Two pivots of a robot's levelling linkage must be held 760 mm apart by a straight bar between bought rod ends.

- Each rod end has an M20 × 1.5 female thread, right-hand in one and left-hand in the other. Its mouth is 77 mm from the eye's centre and the thread ends at 37 mm.
- A lock nut, 18 mm high and of the same hand, sits against each rod end.
- A fitter must be able to trim the length in place, with both eyes still pinned, to set the tool level.
- Load along the bar: 10.9 kN pull, 9.6 kN push. This happens rarely, when an axis runs onto its stop.
- Painted, in a dusty hall; 300 a year.

Trimming with both eyes pinned calls for a turnbuckle: one thread is right-handed, the other left-handed, and turning the bar changes its length. Flats 24 mm across near each end take the spanner.

C45 bar of 28 mm is turned at both ends. Against buckling it bears π² × 210,000 × 30,200/760² = 108 kN, eleven times the push. The weakest section is the thread's run-out groove, 17.6 mm across: 10,900/243 = 45 MPa.

Each end starts 47 mm from its eye's centre. That puts 30 mm of thread into the rod end and leaves 10 mm before the thread runs out. The shoulder is at 103 mm, so the nut has 8 mm behind it, part of which is the groove. This is the room for adjustment.

CAD program (build123d, mm):

```python
"""Rear rod."""

import math
from build123d import *

UPPER_ARM = 760


def level(z, x=0, y=0):
    """A face that looks up."""
    return Plane((x, y, z), (1, 0, 0), (0, 0, 1))


DRAFT = 2
LEAD_IN = 0.6
ROD_D, ROD_THREAD, ROD_PITCH, ROD_ENGAGED, ROD_SHOULDER, ROD_FLATS = 28, 20, 1.5, 47, 103, (24, 120, 142)  # the bar's end, its shoulder and both ends of the flats are measured from the eye's middle; the flats are 24 across; one thread is left-handed, so that turning the bar levels the tool
RELIEF_W = 3.5


def outline(corners, plane=Plane.XY, inset=0.0):
    """A face through corners (x, y) or (x, y, radius), drawn in by inset all round."""
    points = [Vector(c[0], c[1]) for c in corners]
    turn = math.copysign(1, sum(a.cross(b).Z for a, b in zip(points, points[1:] + points[:1])))
    bends = []
    for k, corner in enumerate(corners):
        back, on = (points[k - 1] - points[k]).normalized(), (points[(k + 1) % len(points)] - points[k]).normalized()
        half, bisector = math.radians(back.get_angle(on)) / 2, (back + on).normalized()
        convex = turn * math.copysign(1, on.cross(back).Z)
        at = points[k] + bisector * (convex * inset / math.sin(half))
        radius = max(corner[2] - convex * inset, 0.5) if len(corner) > 2 and corner[2] else 0
        leg = radius / math.tan(half)
        bends.append([at + back * leg, at + bisector * (radius / math.sin(half) - radius), at + on * leg] if radius else [at])
    edges = []
    for bend, following in zip(bends, bends[1:] + bends[:1]):
        edges += [Edge.make_three_point_arc(*bend)] if len(bend) > 1 else []
        edges.append(Edge.make_line(bend[-1], following[0]))
    return plane * Face(Wire(edges))


def oblong(size, radius, centre=(0, 0)):
    """The corners of a rectangle, rounded if a radius is given."""
    return [(centre[0] + i * size[0] / 2, centre[1] + j * size[1] / 2, radius) for i, j in ((-1, -1), (1, -1), (1, 1), (-1, 1))]


def turned(profile, plane=Plane.XY):
    """The solid of a profile (radius, height) about the plane's normal."""
    return plane * Solid.revolve(outline(profile, Plane.XZ), 360, Axis.Z)


def barrel(d, low, high, plane=Plane.XY, bore=0):
    return turned([(bore / 2, low), (d / 2, low), (d / 2, high), (bore / 2, high)], plane)


def pad(corners, plane, height, edge=0, draft=DRAFT):
    """A drafted pad that stands on the plane with these corners, its top edge rounded."""
    face = outline(corners, plane)
    face = face if face.normal_at().dot(plane.z_dir) > 0 else outline(corners[::-1], plane)
    solid = Solid.extrude_taper(face, plane.z_dir * height, draft) if draft else Solid.extrude(face, plane.z_dir * height)
    return solid.fillet(edge, solid.faces().sort_by(Axis(plane.origin, plane.z_dir))[-1].edges()) if edge else solid


def slab(corners, plane, height):
    return pad(corners, plane, height, draft=0)


def chamfered(profile, size=LEAD_IN):
    """The same profile with the corners marked "c" broken."""
    points = []
    for k, corner in enumerate(profile):
        here = Vector(*corner[:2])
        if corner[2:] == ("c",):
            points += [tuple(round(v, 3) for v in here + (Vector(*other[:2]) - here).normalized() * size)[:2] for other in (profile[k - 1], profile[(k + 1) % len(profile)])]
        else:
            points.append(corner)
    return points


def half_section(profile):
    return outline(profile, Plane.XZ)


def relief(d, pitch, low):
    """The groove that a thread runs out in."""
    return barrel(d + 0.2, low, low + RELIEF_W, bore=d - 1.6 * pitch)


def flats(across, low, high):
    """What two spanner flats take off a round."""
    return [slab(oblong((60, 10), 0, (0, side * (across / 2 + 5))), level(low), high - low) for side in (-1, 1)]


def rod_profile(length):
    """From the middle of one eye toward the other, so far apart."""
    end = [(0, ROD_ENGAGED), (ROD_THREAD / 2, ROD_ENGAGED, "c"), (ROD_THREAD / 2, ROD_SHOULDER), (ROD_D / 2, ROD_SHOULDER, "c")]
    return chamfered(end + [(c[0], length - c[1], *c[2:]) for c in end[::-1]], 1.2)


length = UPPER_ARM

across, low, high = ROD_FLATS
with BuildPart() as bar:
    revolve(half_section(rod_profile(length)), Axis.Z)
    add([relief(ROD_THREAD, ROD_PITCH, z) for z in (ROD_SHOULDER - RELIEF_W, length - ROD_SHOULDER)], mode=Mode.SUBTRACT)
    add(flats(across, low, high) + flats(across, length - high, length - low), mode=Mode.SUBTRACT)

result = bar.part
```
